A radio of 6 W and a video computer of 5 W sit side by side on a 2 mm aluminium tray inside a drone's closed fuselage, and their heat must leave from the tray's underside. From the middle of the two units, they cover 74 mm across and 40 mm fore and aft. Below them the tray is free for 75 mm between its posts and 42 mm fore and aft, and a circuit board lies 30 mm under it. A fan with a 36 mm bore blows up to 4 l/s forward along the underside; its centre is about level with the tray. The air may be at 50 °C, and the units should stay within some 30 K of it. An autopilot and a satellite receiver, ahead of them on the same tray, put up to 2.9 W more into it. The part is to be held by heat-conducting tape, as the units are. 200 a year.

Eleven watts into moving air call for surface more than for metal, so the part is a piece of finned aluminium extrusion, sawn to 40 mm and anodised. Fins that run with the profile can only lie one way, and that way is along the fan's jet.

The base is 61 mm wide and 2 mm thick. The tape holds it flat against the tray, which spreads the heat to it from both units. Eleven fins, 1 mm thick, reach 10 mm below the base with 5 mm of air between them, wide enough not to choke a small fan.

Fins and base offer about 0.011 m². At 44 W/m²K, usual for a gentle jet, 11 W warm them by some 23 K; that is to be tested. The 2.9 W from the front of the tray would add up to 6 K if all of it came this way, and the tape a kelvin or two. That uses up the 30 K, so the test must run with all four units on. In all the sink is 12 mm high, so it hangs just below the middle of the jet and leaves 18 mm free over the circuit board.

CAD program (CadQuery, mm):

```python
"""Avionics sink. Its fins lie along the fan's jet."""

import cadquery as cq

COOLER_SIZE = (61, 40, 12)
COOLER_BASE = 2
COOLER_FINS = 11
COOLER_FIN_T = 1

width, depth, high = COOLER_SIZE

base = cq.Workplane("XY").rect(width, depth).extrude(-COOLER_BASE)
fins = (
    cq.Workplane("XY")
    .rarray((width - COOLER_FIN_T) / (COOLER_FINS - 1), 1, COOLER_FINS, 1)
    .rect(COOLER_FIN_T, depth)
    .extrude(-high)
)

result = base.union(fins)
```
